An optical encoder of about 0.2 kg sits on a motor that gets knocked about, and this piece keeps metal from touching metal between them. Datum: the rear face of the adapter's web, on the axis.

- Web: 3 mm thick, with a 24 hole in the middle and three 9 mm holes on a 42 circle at 60, 180 and 300° from the top.
- Encoder: a 50 pilot, 3 high, faces the web with 2 mm between them. Its 58 flange begins behind the pilot. It must be centred as well as cushioned.
- Three steel sleeves, 6 outside and 7 long, pass through the web's holes, from the encoder's pilot to a steel washer under each screw's head. A rubber washer, 6 x 12 and 2.4 thick, lies between that steel washer and the web. With the screws tight, the sleeves leave 4 mm for the rubber on both sides of the web together, drawn as 2 and 2.
- A cover surrounds the encoder, 60 inside.
- Some oil mist may get in during service.

The encoder has to be isolated in every direction: along the axis, round its pilot and at its three screws. One moulded piece does all three on the encoder's side of the web and cannot be fitted with a bush missing. Nitrile rubber stands the oil.

The flat ring is 2.4 mm thick, as are the rubber washers. The sleeves let the two close from 4.8 to 4 mm together, however hard the screws are turned. Shared evenly, that would be a squeeze of 17% each. But the ring has about eight times the washers' area on the web, so it gives less than 0.1 mm and the washers take the rest, about 30%. The encoder then stands about 2.3 mm from the web, not 2. That does no harm, as its shaft is clamped in the coupling only afterwards. The ring's 24 hole matches the web's.

A lip 2.5 mm wide stands round the pilot and centres it. The lip is 2.5 high, 0.5 less than the pilot, so the encoder's flange does not ride on it. The lip is not squeezed with the ring, so about 0.4 of that is left when the screws are tight, and 0.1 if the ring did close to 2 mm. At 55 outside it stays clear of the cover.

Three bushes, 9 outside and 6 inside, stand in the web's holes and keep the sleeves off the metal. They are 2.5 long, 0.5 short of the web's far face.

The part in OpenSCAD (millimetres):

```openscad
// Damping ring. A cup for the encoder's pilot, with three bushes that stand in the adapter's web.

$fn = 192;

LEAD = 0.5;  // how far the bushes end short of the web's far face
ADAPTER_WEB = 3;
ADAPTER_HOLE = 24;
ENCODER_PILOT_D = 50;
ENCODER_PCD = 42;
ENCODER_CLOCKS = [60, 180, 300];
DAMPER_D = 55;
DAMPER_T = 2.4;
DAMPER_LIP = 2.5;
DAMPER_BUSH_D = 9;
SLEEVE_D = 6;
LIP_FILLET = 0.5;
eps = 0.01;

function clock(radius, angle) = [radius * sin(angle), radius * cos(angle)];

module on_circle(pcd, angles) {
    for (angle = angles)
        translate(clock(pcd / 2, angle))
            children();
}

pilot = ENCODER_PILOT_D / 2;
outside = DAMPER_D / 2;

module half_section() {
    top = DAMPER_T + DAMPER_LIP;

    translate([ADAPTER_HOLE / 2, 0])
        square([outside - ADAPTER_HOLE / 2, DAMPER_T]);

    // lip, rounded at the top
    hull() {
        translate([pilot, 0])
            square([outside - pilot, top - LIP_FILLET]);
        for (x = [pilot + LIP_FILLET, outside - LIP_FILLET])
            translate([x, top - LIP_FILLET])
                circle(r = LIP_FILLET, $fn = 32);
    }
}

difference() {
    union() {
        rotate_extrude()
            half_section();
        on_circle(ENCODER_PCD, ENCODER_CLOCKS)
            translate([0, 0, -(ADAPTER_WEB - LEAD)])
                cylinder(d = DAMPER_BUSH_D, h = ADAPTER_WEB - LEAD + eps);
    }
    on_circle(ENCODER_PCD, ENCODER_CLOCKS)
        translate([0, 0, -ADAPTER_WEB])
            cylinder(d = SLEEVE_D, h = ADAPTER_WEB + DAMPER_T + DAMPER_LIP);
}
```
